- Job: the body of a spinning disk that conditions wafer-polishing pads.
- Datum: the disk's axis and the plane under the diamond ring.
- Diamond ring: 99 mm outside, 55 mm inside, bonded with nickel filler in vacuum at about 1,020 °C; its tips stand 0.2 mm off the plane. Bare steel must not dig into or rub the pad.
- Holder: 108 mm face. Two 5 mm pins, 96 mm apart, project 4.5 mm; on their line, two M4 screws, 76 mm apart, enter 3 mm.
- Other holder: three M3 screws at 120° on a 102 mm circle enter 2.8 mm; one is 6.5° clockwise of a pin, seen from the back.
- Tray: a 20° conical seat meets the 108 mm diameter 1.46 mm behind the plane.
- Loads: 60 N down, 36 N sideways, 1.4 N·m.
- Slurry of pH 2 to 11 must not pass through.
- At most 7.3 mm thick; 20,000 a year.

Slurry must not pass, so every hole is blind, and the holes set the thickness. An M4 screw entering 3 mm needs 3.3 mm of full thread and a 5.4 mm drilling for the tap's lead. A thickness of 6.3 mm leaves 0.9 mm beneath it. The M3 drillings stop at 4.6 mm because the bevel below leaves them only about 0.8 mm. All holes have flat bottoms, since a drill point would break through below the M4 threads.

The base is turned from stainless steel 430 plate, which expands less in the furnace than 304. The holes are then drilled and tapped from the back.

The 100 mm land gives the diamond ring a 0.5 mm margin and is ground flat for the filler. Beyond it, a 20° bevel rides onto the pad and matches the tray's seat. The centre is recessed 0.5 mm to stay off the pad.

Pin holes of 5.2 mm let both pins enter. Torque and drag together put at most 51 N on one pin.

CAD program (build123d, mm):

```python
"""Base."""

from math import radians, tan
from build123d import *

DISK_D = 108
BASE_T = 6.3
BACK_CHAMFER = 0.5
LAND_D = 100
BEVEL_ANGLE = 20  # the rim rides onto the pad
BEVEL_SLOPE = tan(radians(BEVEL_ANGLE))
BEVEL_H = (DISK_D - LAND_D) / 2 * BEVEL_SLOPE
RECESS_D, RECESS_DEPTH = DISK_D / 2, 0.5  # centre without grit, with a 45 degree edge
PIN_CIRCLE, PIN_MOUTH = 96, 5.8
PIN_DRILL, PIN_DEPTH = 5.2, 5  # the play lets both pins enter after the furnace
SCREW_CIRCLE, SCREW_D, SCREW_MOUTH = 76, 4, 4.8
SCREW_DEPTH, SCREW_PITCH, SCREW_DRILL_DEPTH = 3.3, 0.7, 5.4  # full thread, for screws that enter 3
RIM_CIRCLE, RIM_D, RIM_MOUTH, RIM_START = 102, 3, 3.4, -6.5
RIM_DEPTH, RIM_PITCH, RIM_DRILL_DEPTH = 3.1, 0.5, 4.6  # full thread, for screws that enter 2.8
SCREW_DRILL, RIM_DRILL = SCREW_D - SCREW_PITCH, RIM_D - RIM_PITCH
PIN_PLACES = PolarLocations(PIN_CIRCLE / 2, 2).locations
SCREW_PLACES = PolarLocations(SCREW_CIRCLE / 2, 2).locations
RIM_PLACES = PolarLocations(RIM_CIRCLE / 2, 3, RIM_START).locations

with BuildPart() as base:
    with BuildSketch(Plane.XZ):
        Polygon(
            (0, RECESS_DEPTH),
            (RECESS_D / 2 - RECESS_DEPTH, RECESS_DEPTH),
            (RECESS_D / 2, 0),
            (LAND_D / 2, 0),
            (DISK_D / 2, BEVEL_H),
            (DISK_D / 2, BASE_T),
            (0, BASE_T),
            align=None,
        )
    revolve(axis=Axis.Z)
    chamfer(base.edges().sort_by(Axis.Z)[-1], BACK_CHAMFER)
    with Locations((0, 0, BASE_T)):  # blind holes, so that no slurry passes through the disk
        with Locations(*PIN_PLACES):
            CounterSinkHole(PIN_DRILL / 2, PIN_MOUTH / 2, PIN_DEPTH, 90)
        with Locations(*SCREW_PLACES):
            Hole(SCREW_DRILL / 2, SCREW_DRILL_DEPTH)
            CounterSinkHole(SCREW_D / 2, SCREW_MOUTH / 2, SCREW_DEPTH, 90)
        with Locations(*RIM_PLACES):
            Hole(RIM_DRILL / 2, RIM_DRILL_DEPTH)
            CounterSinkHole(RIM_D / 2, RIM_MOUTH / 2, RIM_DEPTH, 90)

result = base.part
```
